The body of a pneumatic gripper guides two jaws and holds the driving cylinder. Depths run from its jaw face, other sizes from its centre. Each jaw is 20.7 mm wide, 61.5 mm long and reaches 23.05 mm deep; ribs on both sides at depths 8.4, 14.1 and 19.8 mm are 4.4 mm thick at the root, with 15° flanks and tips at 14.75 mm. It slides out to 75 mm and may be pulled straight out of the face with 2,800 N. Between the jaws a wedge, 49 x 16.5 mm, sinks to 26.2 mm on a 15.94 mm rod. An oval piston for a 62 x 45 mm bore stops at depth 32.5 mm, under 6.5 bar and six 13.1 mm springs, 127 N each, seated at 28.5 mm. A lower housing closes the bore at 55.5 mm. It bears on the body's feet at 62 mm, with four M6 screws at 41 and 8 mm and two 9 mm sleeves in opposite corners, at 41 and 22.5 mm. Air comes through two G1/8 fittings in one broad side, one to open and one to close, and 3 mm airways at 30 and 19.5 mm join them to the lower housing. Two 4 mm magnetic switches lie along the same side, and an 8 mm inductive switch can stand under each jaw, 55 mm out. A 43.5 x 42.5 mm plate covers the wedge, seated at 1.2 mm. The gripper is held by M6 screws from the jaw face, at 41 and 22.5 mm, or by two M8 screws through its broad sides, at 41 mm and depth 32 mm. The body may be 170 x 66 mm; 1,500 are needed a year.

Sliding jaws and a polished bore in one light block suggest 7075-T6, milled from bar and hard anodised. The channel runs out at both ends, so a broach can cut the three grooves a side. They leave 0.03 mm on each rib flank before anodising. The pull gives 2,800 / (6 x 61.5 x 4.2) = 1.8 MPa on average.

A width of 60 mm leaves 7.5 mm beside the bore, and 3.25 mm where the switch slots run. Depth is tighter. The wedge's pocket goes to 26.6 mm and the cylinder roof lies at 32.5, so the 16 mm spring seats leave 1.9 mm. Taken as a strip across the 19 mm wide pocket, that roof sees 0.5 x 0.65 x 19² / 1.9² = 33 MPa from air, and about as much from a spring.

So thin a roof can't guide the rod. A 21 mm boss hangs 12 mm into the cylinder and makes the rod's bore 17.9 mm long, with room for its seal.

The model, in build123d:

```python
"""Housing."""

from math import atan2, cos, hypot, radians, sin, tan
from build123d import *

LENGTH, WIDTH, BLOCK_LENGTH, FEET_GAP = 151, 60, 100, 70
SHOULDER_Z = -35.5
SEAM_Z = -55.5
FOOT_Z = -62
BEVEL, END_BEVEL_ANGLE, FACE_BEVEL_ANGLE = 6, 25, 40
END_BEVEL_RUN = BEVEL / tan(radians(END_BEVEL_ANGLE))
FACE_BEVEL_RUN = BEVEL * tan(radians(FACE_BEVEL_ANGLE))
BEVEL_BLEND = 0.8
LEAD = 0.3  # chamfer at the mouths of holes
DRILL_POINT = 140
G_EIGHTH = 9.728  # ISO 228 G1/8
THREADS = {2: (0.4, 1.6), 2.5: (0.45, 2.05), 3: (0.5, 2.5), 4: (0.7, 3.3), 5: (0.8, 4.2), 6: (1, 5), 8: (1.25, 6.8), G_EIGHTH: (0.907, 8.8)}
CHANNEL_WIDTH, CHANNEL_Z = 21, -23.3
RIB_COUNT, RIB_PITCH, FIRST_RIB_Z, GROOVE_MOUTH = 3, 5.7, -8.4, 4.5
GROOVE_DEPTH, FLANK_ANGLE = 4.5, 15
RIB_LEVELS = [FIRST_RIB_Z - k * RIB_PITCH for k in range(RIB_COUNT)]
WELL_LENGTH, WELL_WIDTH, WELL_R, WELL_Z = 54, 19, 4.5, -26.6  # the wedge sinks into the channel floor
ROD_BORE = 16
BORE_LENGTH, BORE_WIDTH, ROOF_Z = 62, 45, -32.5
BORE_CENTRE = (BORE_LENGTH - BORE_WIDTH) / 2
BORE_LEAD, SEAL_LEAD_ANGLE = 0.5, 30
BOSS_D, BOSS_HEIGHT, BOSS_LEAD = 21, 12, 1  # it makes the rod's guide one diameter long
ROD_GROOVE_D = 19
ROD_GROOVE_WIDTH = 2.2
ROD_SEAL_Z = -41.6
CUP_SCREWS = [(x, y) for x in (-41, 41) for y in (-8, 8)]
CUP_THREAD = (6, 12, 14)
SPRING_SEAT_D, SPRING_SEAT_DEPTH = 16, 4  # the roof's seats take a free tip that stands 1.4 off
SPRING_CIRCLE_R, SPRING_SPREAD = 12.6, 70  # about each end of the oval
SPRINGS = [(side * (BORE_CENTRE + SPRING_CIRCLE_R * cos(radians(a))), SPRING_CIRCLE_R * sin(radians(a)))
           for side in (-1, 1) for a in (-SPRING_SPREAD, 0, SPRING_SPREAD)]
SEAT_REACH = (BOSS_D + SPRING_SEAT_D) / 2 + 0.1  # the inner seats lie just clear of the boss, whose chamfer leads their springs in
SPRING_SEATS = [tuple(v * max(1, SEAT_REACH / hypot(*place)) for v in place) for place in SPRINGS]
PORT_X, PORT_Z, PURGE_Z = 31.5, -47.2, -9
PORT_THREAD, PURGE_THREAD, PURGE_HOLE = (G_EIGHTH, 8, 12), (5, 6.5, 8), 2.5  # threads: size, tapped depth, drilled depth; hole: diameter
AIRWAY_X, AIRWAY_Y, AIRWAY_D, AIRWAY_END_Z = 30, 19.5, 3, -31.7
AIRWAYS = [(-AIRWAY_X, AIRWAY_Y), (AIRWAY_X, AIRWAY_Y)]
SLIT_D, SLIT_WIDTH, SLIT_OFFSET = 18, 2, 19.7  # joins an airway to the cylinder
SLIT_BEARING = atan2(AIRWAY_Y, AIRWAY_X - BORE_CENTRE)
SLIT_X, SLIT_Y = BORE_CENTRE + SLIT_OFFSET * cos(SLIT_BEARING), SLIT_OFFSET * sin(SLIT_BEARING)
MOUNT_X, MOUNT_Y, MOUNT_BORE = 41, 22.5, (11, 20)  # ISO 4762 M6 from the jaw side
MOUNTS = [(x, y) for x in (-MOUNT_X, MOUNT_X) for y in (-MOUNT_Y, MOUNT_Y)]
MOUNT_THREAD = 8
MOUNT_HOLE = THREADS[MOUNT_THREAD][1]
SLEEVES = [(-MOUNT_X, -MOUNT_Y), (MOUNT_X, MOUNT_Y)]
SLEEVE_SEAT = (9, 3)
SIDE_Z, SIDE_BORE = -32, (14, 18)  # ISO 4762 M8 from the port face
SIDE_HOLE, SIDE_SEAT = 8.4, (12, 2.5)
END_HOLE_Y, END_HOLE_Z, END_THREAD = 18, -26, (4, 8, 10)  # M4 in both ends, for dust covers and sensor kits
PLATE_LENGTH = 43.5
PLATE_WIDTH = 42.5
PLATE_R = 4.5
PLATE_Z = -1.2
PLATE_GAP = 0.2
PLATE_SCREWS = [(x * (PLATE_LENGTH / 2 - PLATE_R), y * (PLATE_WIDTH / 2 - PLATE_R)) for x in (-1, 1) for y in (-1, 1)]
PLATE_THREAD = (3, 4.8, 5.6)
LABEL_LENGTH, LABEL_WIDTH, LABEL_X, LABEL_Z = 44, 11, -32, -14
LABEL_RECESS = 0.4
LABEL_GAP = 0.15
SENSOR_X = 55
SENSOR_Z = -23.8
SENSOR_HOLE = 8.4
SENSOR_WINDOW = 7
SLOT_X, SLOT_MOUTH, SLOT_END_Z, SLOT_D, SLOT_Y = 3.1, 3.3, -13.3, 4.2, 27.85
SLOT_MOUTH_DEPTH, SLOT_DRILLED = 3.3, 41  # the round part ends in a drill's point
BRACKET_Z = -43
BRACKET_SCREW_Y = 8.5
BRACKET_THREAD = (3, 7.5, 8.5)
HANGING = (Align.CENTER, Align.CENTER, Align.MAX)


def facing(normal, points):
    """Places on a face that looks along the normal."""
    return [Plane(origin=point, z_dir=normal).location for point in points]


def from_top(z, points):
    return facing((0, 0, 1), [(x, y, z) for x, y in points])


def from_base(z, points):
    return facing((0, 0, -1), [(x, y, z) for x, y in points])


def from_port_face(points):
    return facing((0, 1, 0), [(x, WIDTH / 2, z) for x, z in points])


def point_length(d, angle=DRILL_POINT):
    return d / 2 / tan(radians(angle / 2))


def cut_round(places, profile):
    """Cuts a round hole of (radius, depth) points at each place."""
    with BuildPart(mode=Mode.PRIVATE) as cutter:
        with BuildSketch(Plane.XZ):
            Polygon((0, 0), *[(r, -depth) for r, depth in profile], align=None)
        revolve(axis=Axis.Z)
    with Locations(*places):
        add(cutter.part, mode=Mode.SUBTRACT)


def mouth(d, lead):
    return [(d / 2 + lead, 0), (d / 2, lead)] if lead else [(d / 2, 0)]


def counterbore(places, d, depth, lead=LEAD):
    cut_round(places, [*mouth(d, lead), (d / 2, depth), (0, depth)])


def drilled(places, d, depth, lead=0, point=DRILL_POINT):
    cut_round(places, [*mouth(d, lead), (d / 2, depth), (0, depth + point_length(d, point))])


def tapped(places, d, thread_depth, depth, lead=0):
    core = THREADS[d][1]
    cut_round(places, [*mouth(d, lead), (d / 2, thread_depth), (core / 2, thread_depth), (core / 2, depth), (0, depth + point_length(core))])


def oval(z, offset=0):
    """The cylinder's outline at a level, grown by the offset."""
    with BuildSketch(Plane.XY.offset(z), mode=Mode.PRIVATE) as outline:
        SlotOverall(BORE_LENGTH + 2 * offset, BORE_WIDTH + 2 * offset)
    return outline.sketch


def rib_half(y, play=0):
    """Half the height of a guide groove at y, or of a rib with that play on its flanks."""
    return GROOVE_MOUTH / 2 - (y - CHANNEL_WIDTH / 2) * tan(radians(FLANK_ANGLE)) - play / cos(radians(FLANK_ANGLE))


GROOVE_FLANK = [(y, rib_half(y)) for y in (CHANNEL_WIDTH / 2, CHANNEL_WIDTH / 2 + GROOVE_DEPTH)]


def guide_outline(flank, top, bottom):
    """The (y, z) corners of the channel or of a jaw, with three teeth a side."""
    root = flank[0][0]
    side = [(root, top)]
    for z in RIB_LEVELS:
        side += [(y, z + half) for y, half in flank] + [(y, z - half) for y, half in reversed(flank)]
    side.append((root, bottom))
    return [(-y, z) for y, z in side] + side[::-1]


with BuildPart() as housing:
    # T-shaped body with two feet
    with BuildSketch(Plane.XZ):
        half = [(FEET_GAP / 2, SEAM_Z), (FEET_GAP / 2, FOOT_Z), (BLOCK_LENGTH / 2, FOOT_Z),
                (BLOCK_LENGTH / 2, SHOULDER_Z), (LENGTH / 2, SHOULDER_Z), (LENGTH / 2, 0)]
        Polygon(*half, *[(-x, z) for x, z in reversed(half)], align=None)
    extrude(amount=WIDTH / 2, both=True)
    # Bevels on the shoulders' ends and along the jaw face
    with BuildSketch():
        Polygon((LENGTH / 2, WIDTH / 2 - BEVEL), (LENGTH / 2, WIDTH / 2), (LENGTH / 2 - END_BEVEL_RUN, WIDTH / 2), align=None)
        mirror(about=Plane.XZ)
        mirror(about=Plane.YZ)
    extrude(amount=-SHOULDER_Z, dir=(0, 0, -1), mode=Mode.SUBTRACT)
    with BuildSketch(Plane.YZ):
        Polygon((WIDTH / 2, -FACE_BEVEL_RUN), (WIDTH / 2, 0), (WIDTH / 2 - BEVEL, 0), align=None)
        mirror(about=Plane.YZ)
    extrude(amount=LENGTH / 2, both=True, mode=Mode.SUBTRACT)
    ridges = housing.edges().filter_by(Axis.X).filter_by_position(Axis.Z, -BEVEL, -LEAD)
    fillet(ridges, BEVEL_BLEND)
    # Guide channel, wedge well and the cover plate's seat
    with BuildSketch(Plane.YZ):
        Polygon(*guide_outline(GROOVE_FLANK, 0, CHANNEL_Z), align=None)
    extrude(amount=LENGTH / 2, both=True, mode=Mode.SUBTRACT)
    with BuildSketch():
        RectangleRounded(WELL_LENGTH, WELL_WIDTH, WELL_R)
    extrude(amount=WELL_Z, mode=Mode.SUBTRACT)
    with BuildSketch():
        RectangleRounded(PLATE_LENGTH + 2 * PLATE_GAP, PLATE_WIDTH + 2 * PLATE_GAP, PLATE_R + PLATE_GAP)
    extrude(amount=PLATE_Z, mode=Mode.SUBTRACT)
    tapped(from_top(PLATE_Z, PLATE_SCREWS), *PLATE_THREAD)
    # Oval cylinder with its lead-in, rod guide and spring seats
    extrude(oval(SEAM_Z), amount=ROOF_Z - SEAM_Z, mode=Mode.SUBTRACT)
    extrude(oval(SEAM_Z, BORE_LEAD), amount=2 * BORE_LEAD / tan(radians(SEAL_LEAD_ANGLE)), taper=SEAL_LEAD_ANGLE, mode=Mode.SUBTRACT)
    with Locations((0, 0, ROOF_Z)):
        Cylinder(BOSS_D / 2, BOSS_HEIGHT, align=HANGING)
    chamfer(housing.edges(Select.LAST).sort_by(Axis.Z)[0], BOSS_LEAD)
    counterbore(from_top(WELL_Z, [(0, 0)]), ROD_BORE, WELL_Z - ROOF_Z + BOSS_HEIGHT)
    with Locations((0, 0, ROD_SEAL_Z)):
        Cylinder(ROD_GROOVE_D / 2, ROD_GROOVE_WIDTH, mode=Mode.SUBTRACT)
    counterbore(from_base(ROOF_Z, SPRING_SEATS), SPRING_SEAT_D, SPRING_SEAT_DEPTH, lead=0)
    # Air ports, airways, the slit that joins the port at +X to the rod side, and the purge port
    tapped(from_port_face([(-PORT_X, PORT_Z), (PORT_X, PORT_Z)]), *PORT_THREAD, lead=LEAD / 2)
    drilled(from_base(SEAM_Z, AIRWAYS[:1]), AIRWAY_D, PORT_Z - SEAM_Z)
    drilled(from_base(SEAM_Z, AIRWAYS[1:]), AIRWAY_D, AIRWAY_END_Z - SEAM_Z)
    with Locations((SLIT_X, SLIT_Y, ROOF_Z)):
        Cylinder(SLIT_D / 2, SLIT_WIDTH, align=HANGING, mode=Mode.SUBTRACT)
    tapped(from_port_face([(0, PURGE_Z)]), *PURGE_THREAD, lead=LEAD)
    drilled(from_port_face([(0, PURGE_Z)]), PURGE_HOLE, (WIDTH - CHANNEL_WIDTH) / 2)
    # Mounting holes from the jaw face, and through the side
    counterbore(from_top(0, MOUNTS), *MOUNT_BORE)
    drilled(from_top(0, MOUNTS), MOUNT_HOLE, -FOOT_Z)
    side_holes = [(-MOUNT_X, SIDE_Z), (MOUNT_X, SIDE_Z)]
    counterbore(from_port_face(side_holes), *SIDE_BORE)
    drilled(from_port_face(side_holes), SIDE_HOLE, WIDTH)
    counterbore(facing((0, -1, 0), [(x, -WIDTH / 2, z) for x, z in side_holes]), *SIDE_SEAT)
    # The lower housing's sleeves and screws
    counterbore(from_base(FOOT_Z, SLEEVES), *SLEEVE_SEAT)
    tapped(from_base(FOOT_Z, CUP_SCREWS), *CUP_THREAD, lead=LEAD)
    # Sensor slots, the switches' seats, and threads for brackets and accessories
    drilled(from_base(SEAM_Z, [(-SLOT_X, SLOT_Y), (SLOT_X, SLOT_Y)]), SLOT_D, SLOT_DRILLED)
    with BuildSketch(Plane.XZ.offset(-WIDTH / 2)):
        with Locations((-SLOT_X, SEAM_Z), (SLOT_X, SEAM_Z)):
            SlotCenterToCenter(2 * (SLOT_END_Z - SEAM_Z), SLOT_MOUTH, rotation=90)
    extrude(amount=SLOT_MOUTH_DEPTH, mode=Mode.SUBTRACT)
    switches = from_base(SHOULDER_Z, [(-SENSOR_X, 0), (SENSOR_X, 0)])
    counterbore(switches, SENSOR_HOLE, SENSOR_Z - SHOULDER_Z)
    drilled(switches, SENSOR_WINDOW, CHANNEL_Z - SHOULDER_Z)
    for side in (-1, 1):
        tapped(facing((side, 0, 0), [(side * BLOCK_LENGTH / 2, y, BRACKET_Z) for y in (-BRACKET_SCREW_Y, BRACKET_SCREW_Y)]), *BRACKET_THREAD)
        tapped(facing((side, 0, 0), [(side * LENGTH / 2, y, END_HOLE_Z) for y in (-END_HOLE_Y, END_HOLE_Y)]), *END_THREAD, lead=LEAD)
    # The type plate's recess
    with BuildSketch(Plane.XZ.offset(-WIDTH / 2)):
        with Locations((LABEL_X, LABEL_Z)):
            SlotOverall(LABEL_LENGTH + 2 * LABEL_GAP, LABEL_WIDTH + 2 * LABEL_GAP)
    extrude(amount=LABEL_RECESS, mode=Mode.SUBTRACT)

result = housing.part
```
